Between the swinging nose and the wing, a cargo drone's hold needs a smooth outer covering. This piece is its left half. Distances run aft from the nose seam; heights are above the ground.

- Reaches from the nose seam to the next panel, 1,460 mm aft, and from the top centreline to the bottom one, where it meets the right half.
- At the nose seam the body is 1,627 mm high at the top, 439 mm at the bottom and 501 mm wide from its middle. At the rear joint these are 1,779, 369 and 687 mm.
- Aluminium frames stand at 4, 910 and 1,457 mm. They are cut to follow this skin and joined to it by a 2 mm elastic bed.
- Trusses between the frames carry the body's bending; the skin takes air loads.
- A draw latch pulls the nose's skin toward this one. Its keeper is glued on the outside, low on the flank and 6 to 40 mm behind the seam, and is pulled forward with up to 1,000 N.
- Outdoors, -20 to +40 °C; as light as possible.
- Two a year, without an autoclave.

The body grows in height and width toward the wing and is rounded both ways, so flat sheet can't be wrapped onto it. The skin is laid up wet over a shaped plug and cured under vacuum: carbon cloth and epoxy on a thin foam core.

Since the trusses take the bending, an even 3 mm wall at about 1.5 kg/m² is enough. The core gives it stiffness between frames that stand up to 900 mm apart. There are no moulded flanges; the elastic bed joins skin to frame and lets the aluminium grow under the carbon.

The latch pulls its keeper 7.5 mm above a foot 34 mm long and 38 mm wide. That peels at 6 x 1,000 x 7.5 / (38 x 34²), about 1 N/mm², too near what a light foam bears. Under the keeper, solid cloth must replace the core, from the front edge to 60 mm behind it and 60 mm wide.

The front edge stops 1 mm behind the nose seam, so the moving nose doesn't rub on it. The rear edge leaves 0.5 mm to the next panel. Along both centrelines the halves nearly touch and are taped inside.

The flank is drawn in over an oval 650 mm high, which the nose seam cuts off in front and which ends 970 mm behind it, blended smoothly at its rim.

CAD program (build123d, mm):

```python
"""Forward skin left. x runs left from the middle plane, y aft and z up from the ground; the nose seam lies at y = 330 (DOOR_Y).

The tables describe the whole body; ledge, cove and wing serve its other skins."""

import math
from functools import cache
from itertools import pairwise
from build123d import *

def steps(start, end, count):
    return [start + (end - start) * k / count for k in range(count + 1)]


SEAM = 0.09
SKIN = 3
DOOR_Y = 330
CENTRE_Y = 1790
FIRE_Y = 3500
TAIL_Y = 5120
NOSE_Y, SEAM_GAP = -1002, 0.5
FORWARD = steps(DOOR_Y + 1, CENTRE_Y - SEAM_GAP, 48)
CHINE_Z = 845                                 # ledge, wing chord, and parting of upper and lower skins
DRAFT = math.tan(math.radians(3.5))
LEDGE_X, LEDGE_Z, LEDGE_RISE = 598, 850, 0.1  # the flat rim of the tail deck
HULL = [
    (NOSE_Y, 851, 839, 0.6, 2, (4, 850), (5.5, 848.5), (6.4, 847), (7, 845), (6.4, 843), (5.5, 841.5), (4, 840), 2),
    (-1001, 915, 780, 6, 20, (44, 903), (60, 886), (70, 866), (75, 845), (70, 820), (58, 800), (40, 786), 18),
    (-930, 1005, 722, 13, 45, (92, 982), (126, 940), (146, 900), (154, 855), (146, 805), (122, 765), (84, 734), 38),
    (-780, 1152, 654, 25, 75, (150, 1118), (206, 1042), (244, 975), (259, 885), (244, 800), (204, 725), (140, 674), 62),
    (-540, 1312, 582, 36, 102, (205, 1272), (278, 1160), (332, 1070), (352, 925), (336, 805), (278, 695), (192, 610), 86),
    (-250, 1450, 518, 44, 105, (228, 1400), (322, 1255), (402, 1135), (428, 960), (408, 815), (332, 675), (228, 552), 102),
    (40, 1552, 470, 50, 112, (240, 1512), (330, 1330), (445, 1185), (478, 985), (452, 820), (362, 655), (250, 505), 112),
    (330, 1630, 438, 52, 120, (252, 1600), (325, 1380), (468, 1210), (502, 990), (478, 815), (380, 640), (262, 472), 118),
    (750, 1712, 402, 46, 125, (282, 1665), (385, 1390), (498, 1140), (530, 940), (497, 780), (395, 610), (272, 445), 122),
    (1200, 1760, 380, 34, 135, (318, 1690), (450, 1390), (518, 1030), (566, 875), (515, 730), (425, 605), (275, 450), 122),
    (1600, 1778, 370, 24, 145, (348, 1690), (492, 1380), (535, 930), (615, 845), (535, 740), (490, 620), (290, 490), 125),
    (1900, 1780, 368, 22, 150, (362, 1685), (512, 1370), (560, 890), (730, 845), (604, 780), (585, 620), (320, 545), 140),
    (2300, 1768, 378, 20, 160, (375, 1668), (520, 1350), (585, 885), (850, 845), (758, 790), (745, 570), (370, 560), 170),
    (2750, 1738, 415, 20, 175, (390, 1635), (525, 1320), (600, 880), (900, 845), (780, 795), (765, 535), (380, 530), 190),
    (3200, 1672, 472, 20, 200, (412, 1580), (528, 1275), (605, 880), (915, 845), (728, 800), (710, 515), (400, 510), 200),
    (3500, 1615, 508, 21, 230, (432, 1540), (528, 1245), (600, 882), (820, 845), (688, 805), (670, 535), (410, 534), 200),
    (4250, 1440, 640, 19, 280, (456, 1388), (522, 1165), (575, 880), (712, 845), (632, 815), (625, 670), (410, 662), 200),
    (4800, 1305, 758, 16, 340, (474, 1258), (510, 1090), (545, 870), (642, 845), (590, 824), (570, 785), (410, 775), 200),
    (5120, 1222, 822, 13, 400, (480, 1197), (503, 1055), (528, 868), (598, 845), (555, 829), (520, 828), (410, 827), 100),
    (5450, 1150, 822, 11, 410, (480, 1128), (500, 1020), (520, 884), (555, 845), (515, 829), (490, 828), (410, 827), 100),
    (5900, 1058, 822, 11, 410, (476, 1040), (496, 985), (516, 928), (555, 845), (515, 829), (490, 828), (410, 827), 100),
    (6200, 1002, 822, 11, 410, (472, 990), (492, 975), (512, 958), (555, 845), (515, 829), (490, 828), (410, 827), 100),
    (6400, 980, 822, 11, 410, (470, 979), (490, 978), (510, 978), (555, 845), (515, 829), (490, 828), (410, 827), 100),
]
HOLLOW, HOLLOW_WALL, HOLLOW_FLARE = (790, 1255, 510, 325), 0.35, 0.02
FLANK = (9, 37, 4)                            # the planks of the outline that the hollow crosses, and into how many each is split
BLEND = [(CENTRE_Y, 0, 0, 0, 0, 0), (1820, 0, 0, 0, 0, 0), (1900, 31, 11, 3, 26, 6), (1990, 97, 26, 9, 70, 18),
         (2080, 188, 33, 19, 114, 31), (2190, 262, 32, 30, 149, 42), (2360, 296, 30, 38, 170, 52), (2650, 245, 22, 28, 142, 39),
         (2950, 121, 9, 7, 78, 17), (3170, 11, 0, 0, 21, 0), (3330, 0, 0, 0, 0, 0), (FIRE_Y, 0, 0, 0, 0, 0)]
WING_REAR = 2975                              # trailing edge
FLAP_CHORD = 160
FLAP_Y = WING_REAR - FLAP_CHORD
COVE_Y = FLAP_Y - 14


def xy(line):
    return [(p.real, p.imag) for p in line]


def fair(corners, passes=3):
    """Cuts the corners of a control polygon until it is a fair curve; both ends stay."""
    for _ in range(passes):
        cuts = [a + (b - a) * f for a, b in pairwise(corners) for f in (0.25, 0.75)]
        corners = [corners[0], *cuts[1:-1], corners[-1]]
    return corners


def between(rows, u):
    """The row at station u, on the fair curves that the table's rows control."""
    rows = [[complex(*v) if isinstance(v, tuple) else v for v in row] for row in rows]
    knots = [rows[0], *([(p + q) / 2 for p, q in zip(a, b)] for a, b in pairwise(rows[1:-1])), rows[-1]]
    k = sum(u > knot[0] for knot in knots[1:-1])
    a, b, c = knots[k], rows[k + 1], knots[k + 1]
    run, bow = b[0] - a[0], a[0] - 2 * b[0] + c[0]
    s = (u - a[0]) / (run + math.sqrt(max(run * run + bow * (u - a[0]), 0)))
    return [p * (1 - s) ** 2 + q * 2 * s * (1 - s) + r * s * s for p, q, r in zip(a, b, c)]


def inset(line_at, u, depth, reach=0):
    """The section at u, depth under the surface that lies to the right of line_at(u); it stays clear for reach each way."""
    @cache
    def lie(back):
        line, ahead = line_at(u - back), line_at(u - back + 0.1)
        ways = [(b - a) / abs(b - a) for a, b in pairwise(line)]
        inward = [-1j * (a + b) / (1 + (a / b).real) for a, b in zip(ways[:1] + ways, ways + ways[-1:])]
        return [(p, n, ((p - q) / n).real * abs(n) * 10) for p, q, n in zip(line, ahead, inward)]

    backs = [round(4 * depth * k / math.hypot(1, k)) / 4 for *_, k in lie(0)]
    return [p + n * (depth * math.hypot(1, k) - back * k + reach * abs(k)) for j, back in enumerate(backs) for p, n, k in [lie(back)[j]]]


def across(y):
    """The plane of a frame: its x is the aircraft's x, its y the height, and it faces forward."""
    return Plane.XZ.offset(-y)


def lofted(plane_at, stations, outline_at):
    sections = [Face(Wire.make_polygon([plane_at(u).from_local_coords(p) for p in xy(outline_at(u))])) for u in stations]
    with BuildPart() as body:
        loft(sections, clean=False)
    return body.part


def blend(y):
    return between(BLEND, min(max(y, CENTRE_Y), FIRE_Y))[1:]


def chine_edge(chine, rise, toward):
    """The corners that round the chine; they rise (or fall) by so much, and lean toward a point."""
    r, corner = abs(rise), chine + 1j * rise
    lean = (toward - corner) / abs(toward - corner)
    return [chine, chine + 0.45j * rise - min(0.6, r / 30), corner + 0.55 * r * lean, corner + 1.7 * r * lean + 0.15j * rise]


def back_line(y, ledge=False):
    """From the crown to the chine; on the tail it runs out in a flat ledge."""
    _, crown, _, r, deck, shoulder, waist, foot, chine, *_ = between(HULL, y)
    wider, thicker, _, lift, _ = blend(y)
    foot += 1j * lift
    edge = [complex(LEDGE_X - d, ledge_z(y)) for d in (0, 20, 45)] if ledge else chine_edge(chine + wider, r + thicker, foot)
    flat = min(DRAFT, (crown - shoulder.imag) / shoulder.real)
    return fair([1j * crown, complex(deck, crown - deck * flat), shoulder, waist, foot, *edge[::-1]])


def belly_line(y):
    """From the chine to the keel."""
    _, _, keel, r, *_, chine, tuck, bilge, shelf, garboard = between(HULL, y)
    wider, _, thicker, _, drop = blend(y)
    tuck -= 1j * drop
    flat = min(DRAFT, (shelf.imag - keel) / shelf.real)
    return fair([*chine_edge(chine + wider, -r - thicker, tuck), tuck, bilge, shelf, complex(garboard, keel + garboard * flat), 1j * keel])


def side_line(y):
    return back_line(y) + belly_line(y)[1:]


@cache
def door_waist():
    return [complex(p.imag, p.real) for p in fair(side_line(DOOR_Y), 2)]


def flank_line(y):
    """The side behind the nose seam. In the hollow it keeps the seam's outline, 20 mm wider for each metre aft, and at the rim it steps out to the full body."""
    middle_y, middle_z, long, high = HOLLOW

    def sunk(p):
        share = min((1 - math.hypot((y - middle_y) / long, (p.imag - middle_z) / high)) / HOLLOW_WALL, 1)
        floor = height_at(door_waist(), p.imag) + HOLLOW_FLARE * (y - DOOR_Y) if share > 0 else p.real
        return p - (p.real - floor) * share ** 3 * (10 - 15 * share + 6 * share ** 2)

    back, (first, last, count) = back_line(y), FLANK
    narrow = [p for a, b in pairwise(back[first:last + 1]) for p in steps(a, b, count)[:-1]]
    return [*map(sunk, back[:first] + narrow + back[last:]), *belly_line(y)[1:]]


def ledge_z(y):
    return LEDGE_Z + (y - TAIL_Y) * LEDGE_RISE


def parted(line, start, end, seam=0):
    """The line with its ends a seam short of the partings: "x" is the middle plane, "z" the plane of the chine."""
    chine = CHINE_Z + math.copysign(seam, line[len(line) // 2].imag - CHINE_Z)
    onto = {"x": lambda p: complex(seam, p.imag), "z": lambda p: complex(p.real, chine), "cove": lambda p: complex(COVE_Y, p.imag),
            "ledge": lambda p: complex(LEDGE_X, p.imag)}
    return [onto[start](line[0]), *line[1:-1], onto[end](line[-1])]


def panel(line_at, ends, stations, wall=SKIN, plane_at=across, whole=list, sunk=0, seam=SEAM):
    """A skin of even wall between two partings."""
    under = lambda u, depth: whole(parted(inset(line_at, u, depth) if depth else line_at(u), *ends, seam))
    return lofted(plane_at, stations, lambda u: under(u, sunk) + under(u, sunk + wall)[::-1])


@cache
def make_forward_skin_left():
    return panel(flank_line, "xx", FORWARD)


def height_at(line, u):
    return next((a + (b - a) * (u - a.real) / (b - a).real).imag for a, b in pairwise(line) if min(a.real, b.real) <= u < max(a.real, b.real))


result = make_forward_skin_left()
```
